A small watering robot carries a jar of water on a flat deck above its electronics. This part rims the deck so that spilt water runs out at the rear, and it anchors the jar's collar. One is needed a year.

Datum: deck top, middle of the body; x forward, y left, mm.

- Jar: 98 across at its base, centred at x -32.
- Collar: four feet 4.6 thick, held by M3 x 10 screws at x -73 and 9, y ±41. Lifting the robot by the jar pulls up with 25 N.
- Deck holes to keep dry: 14 across at (57, ±44), 8.2 at (62, 0), 3.4 at (±80, ±52).
- Wall faces: y ±62, x -97. Wall brackets at (-80, ±62) are 10 wide and reach 15 inward.
- M2 hinge nuts: x ±35.5 and ±58.5, y -59.6.
- Sensor plates: inner faces at y ±59, x -31 to 31. The sensors' plugs reach in to y ±57.4, 2 to 8 above the deck. Drips fall from roofs ending at y ±51.5.
- Outlet: deck tongue from x -100 to -110, y -1 to 46. The rear wall, 3 thick, is open there from y -1.2 to 46.2, 6.6 high.

The rim has to be one closed line round the jar, broken only at the outlet. I laser-cut it from 6 mm acrylic and cement it to the deck, so it has no corner joints to leak.

Six millimetres also suits the collar: an M3 x 10 screw leaves 5.4 mm of thread below a 4.6 mm foot. The four tapped bosses are 9 mm across and run into the rim, so the 25 N pull, about 6 N a screw, spreads into the cemented area.

The rim is 4 mm wide at the front, ending at x 45, 5 mm short of the nearest lead hole. Beside the sensors its inner edge lies at y ±53, outside the roofs' drip line, but the two front bosses cross that line from x 4.5 to 13.5. With flat tops level with the rim they would let drips run out over it, on the right to a sensor's plug 0.4 mm behind. So I mill a gutter 3 mm deep across each of them before the part is cemented, from the end of the collar's foot at y ±45.5 to the rim at y ±53. Drips land in it 1.5 mm inside the rim and run off its two open ends into the tray. The 3 mm left below still ties the boss to the rim. Farther back the rim widens to the side walls, with pockets round the wall brackets and notches 9 mm wide at the hinge nuts. Two arms follow the tongue and leave a channel 39 mm wide.

The model, in FreeCAD:

```python
"""Deck kerb. Rim of the spill tray. It passes inside the hinge nuts, the wall brackets and the ultrasonic modules, and carries the jar ring on four bosses."""

import math
import FreeCAD as App
import Part
from FreeCAD import Vector

WALL = 3
BLOCK_T = 6
M3 = 3
PLAY = 0.2
BODY_L, BODY_W = 200, 130
HALF_L, HALF_W = BODY_L / 2, BODY_W / 2
INNER_L, INNER_W = HALF_L - WALL, HALF_W - WALL
WALL_SCREW_X = 80
ANGLE_W = 10
ANGLE_REACH = 10
ANGLE_EDGE = 5
HINGE_X = 47
KNUCKLE_R = 1.6
HINGE_PITCH = 23
HINGE_REACH = 7
HINGE_Y = -HALF_W - KNUCKLE_R
HINGE_OUTER_XS = [way * (HINGE_X + HINGE_PITCH / 2) for way in (-1, 1)]
HINGE_INNER_XS = [way * (HINGE_X - HINGE_PITCH / 2) for way in (-1, 1)]
NUT_NOTCH = (6, 4.5)  # only the 6 is used here: the notches at the hinge nuts are 3 wider
KERB_H, KERB_W, KERB_FRONT, KERB_Y = BLOCK_T, 4, 45, 57
GUTTER_Z = 3  # floor of the gutters across the two front bosses
DRAIN_Y0, DRAIN_Y1, DRAIN_L = -1, 46, 10  # outside of the chute, and its length behind the body
DRAIN_X = -HALF_L - DRAIN_L
PRINT_PLAY = 0.3
JAR_X = -32
RING_FEET = (82, 82)
FOOT_D = 9
SONAR_PLATE = (62, 36)
SIDES = (-1, 1)


def corners_of(x, y, pitch):
    return [(x + a * pitch[0] / 2, y + b * pitch[1] / 2) for a in SIDES for b in SIDES]


def span(x0, x1, y0, y1, z=0):
    """A block between its edges, KERB_H high."""
    return Part.makeBox(abs(x1 - x0), abs(y1 - y0), KERB_H, Vector(min(x0, x1), min(y0, y1), z))


def boss(x, y):
    """A round foot that runs out to the side of the kerb."""
    r, side = FOOT_D / 2, math.copysign(KERB_Y, y)
    start, end = Vector(x - r, y, 0), Vector(x + r, y, 0)
    arc = Part.Arc(start, Vector(x, y - math.copysign(r, y), 0), end).toShape()
    sides = Part.makePolygon([end, Vector(x + r, side, 0), Vector(x - r, side, 0), start])
    return Part.Face(Part.Wire([arc] + sides.Edges)).extrude(Vector(0, 0, KERB_H))


RING_POSTS = corners_of(JAR_X, 0, RING_FEET)
DECK_DRILLED = [(x, HINGE_Y + HINGE_REACH) for x in HINGE_OUTER_XS + HINGE_INNER_XS]

rear, pocket = PLAY - INNER_L, ANGLE_W / 2 + PRINT_PLAY
corner_x, corner_y = -WALL_SCREW_X + pocket + KERB_W, DRAIN_Y1 - KERB_W

part = span(rear, -SONAR_PLATE[0] / 2 - PLAY, PLAY - INNER_W, INNER_W - PLAY)
part = part.fuse(span(rear, KERB_FRONT, -KERB_Y, KERB_Y))
part = part.fuse(span(DRAIN_X, rear, DRAIN_Y0, DRAIN_Y1)).removeSplitter()
part = part.cut(span(corner_x, KERB_FRONT - KERB_W, KERB_W - KERB_Y, KERB_Y - KERB_W))
part = part.cut(span(rear + KERB_W, corner_x, -corner_y, corner_y))
part = part.cut(span(DRAIN_X, corner_x, DRAIN_Y0 + KERB_W, corner_y))
for x, y in RING_POSTS:
    part = part.fuse(boss(x, y))
part = part.removeSplitter()

reach = ANGLE_REACH + ANGLE_EDGE + PRINT_PLAY
for side in SIDES:
    y = side * INNER_W
    part = part.cut(span(-WALL_SCREW_X - pocket, -WALL_SCREW_X + pocket, y - reach, y + reach))
notch = (NUT_NOTCH[0] + 3) / 2
for x, y in DECK_DRILLED:
    part = part.cut(span(x - notch, x + notch, KERB_Y - 2 * INNER_W, -KERB_Y))

for x, y in RING_POSTS:
    part = part.cut(Part.makeCylinder(M3 / 2, KERB_H + 2, Vector(x, y, -1)))
for x, y in RING_POSTS:
    if x > JAR_X:  # under the sensor roofs' drip line; open at both ends to the tray
        part = part.cut(span(x - FOOT_D, x + FOOT_D, y + math.copysign(FOOT_D / 2, y), math.copysign(KERB_Y - KERB_W, y), GUTTER_Z))

result = part.removeSplitter()
Part.show(result)
```
